Open cases ride a belt through a packaging cell between two long guides, which must not yield more than 2 mm to a 50 N sideways push. Each guide is 3,252 long and hangs from three brackets on M8 screws, at 152, 1,452 and 3,152 from its outfeed end; M8 screws also hold a sensor at 2,702 and a lead-in plate at 3,197 and 3,227, all on one level line. The sensor's beam passes 42 to 62 below that line and has to stay clear. Thirty guides a year serve left and right sides in a dry hall.

The longest span between brackets is 1,700, so stiffness sideways decides the section. I use a stock aluminium profile 30 deep and 80 high, with about 136,000 mm⁴. A 50 N push in mid-span bends it by 50 x 1,700³ / (48 x 70,000 x 136,000) = 0.5 mm.

The 80 height gives cases a tall flat face to slide on, and ends 40 below the screw line, just above the sensor's beam.

The profile's middle is solid, so all six M8 threads are tapped directly into it on the centreline. The section is symmetrical about that line, and every guide gets the sensor's hole, so the same piece fits both sides.

It is sawn from bar and drilled. No die has to be made for it. The sawn ends are deburred to 0.3 inside and out, because cases and hands pass them.

The model, in CadQuery:

```python
"""Case guide. X runs along it from the outfeed end, which lies at x = -1452. Y is upright, with the screw line at y = 0, and the cases slide on the face at z = 0."""

import cadquery as cq

EDGE_BREAK = 0.3  # brushed onto the cut edges that a hand meets, where a piece is too large to be tumbled
RAIL_W = 30
RAIL_H = 80
PHOTO_EYE_X = 1250
FLARE_SCREWS_X = (1745, 1775)


def break_ends(bar, size=EDGE_BREAK):
    """Deburrs both sawn ends, inside and out."""
    return bar.faces("<X or >X").edges().chamfer(size)


def rail_profile(low, high):
    """The guide's profile along X, with two slots in its outer face at +Z."""
    half = RAIL_H / 2
    slots = [(y + dy, RAIL_W - depth) for y in (23, -23) for dy, depth in ((4, 0), (4, 4), (8, 4), (8, 9), (-8, 9), (-8, 4), (-4, 4), (-4, 0))]
    plane = cq.Workplane("YZ", origin=(low, 0, 0))
    rail = (
        plane
        .polyline([(-half, 0), (half, 0), (half, RAIL_W), *slots, (-half, RAIL_W)])
        .close()
        .extrude(high - low)
    )
    for side in (-1, 1):
        cavity = (
            plane
            .center(side * (12 + half - 4) / 2, (4 + RAIL_W - 13) / 2)
            .rect(half - 4 - 12, RAIL_W - 13 - 4)
            .extrude(high - low, combine=False)
            .edges("|X")
            .fillet(2)
        )
        rail = rail.cut(cavity)
    return rail


ends = (-1452, 1800)
posts = (-1300, 0, 1700)

guide = break_ends(rail_profile(*ends))
holes = (
    cq.Workplane("XY")
    .pushPoints([(x, 0) for x in (*posts, PHOTO_EYE_X, *FLARE_SCREWS_X)])
    .circle(8 / 2)
    .extrude(RAIL_W)
)

result = guide.cut(holes)
```
